Each line bushing of an oil transformer is drawn down onto the tank's cover from inside, and this part passes the pull to the porcelain. It slips from below over the 50 mm shank, in which a round groove, 20.6 mm under the cover's flat underside, holds a garter spring with coils 8 mm across centred on the shank's surface. Four M6 screws on a 76 mm circle push up against that underside, which is flat for 100 mm, and together give 8 kN; the rod in the bushing carries 25 A, the surroundings are gas and oil vapour, and 800 are required a year.

Porcelain can't take a thread or a hard point load, so the pull has to reach it all round. I use a ring with a cone. The screws drive the ring away from the cover, and its 45° cone presses the garter spring into the groove.

The 53 mm bore passes the shank with 1.5 mm to spare on each side. The cone is 4 mm deep and opens to 61 mm; the spring touches it 1.3 mm from the narrow end.

At 9.53 mm the ring gives the M6 threads one and a half diameters. The screws sit 10.2 mm outside the spring's contact and twist the ring: 8,000 x 10.2 / 2π = 13 N m, or about 63 MPa at a tapped hole. The 92 mm outside leaves 5 mm of steel beyond each hole.

With only 25 A inside, a closed ring of magnetic S235 is acceptable. It is laser-cut, machined in one set-up and zinc plated.

CAD program (FreeCAD, mm):

```python
"""Clamp flange."""

import math

import FreeCAD as App
import Part
from FreeCAD import Vector

CLAMP, CLAMP_CONE = (53, 92, 9.53), 4
JACKS = 4
JACK_D = 6
JACK_R = 38


def ring(bore, outside, thickness):
    body = Part.makeCylinder(outside / 2, thickness)
    return body.cut(Part.makeCylinder(bore / 2, thickness + 2, Vector(0, 0, -1)))


bore, outside, thickness = CLAMP
flange = ring(bore, outside, thickness)

bore_edge = [
    e for e in flange.Edges
    if isinstance(e.Curve, Part.Circle)
    and abs(e.Curve.Radius - bore / 2) < 1e-4
    and abs(e.CenterOfMass.z) < 1e-4
]
flange = flange.makeChamfer(CLAMP_CONE, bore_edge)  # drives the garter spring into its groove

jacks = []
for i in range(JACKS):
    angle = 2 * math.pi * i / JACKS
    pos = Vector(JACK_R * math.cos(angle), JACK_R * math.sin(angle), -1)
    jacks.append(Part.makeCylinder(JACK_D / 2, thickness + 2, pos))

result = flange.cut(jacks)
Part.show(result)
```
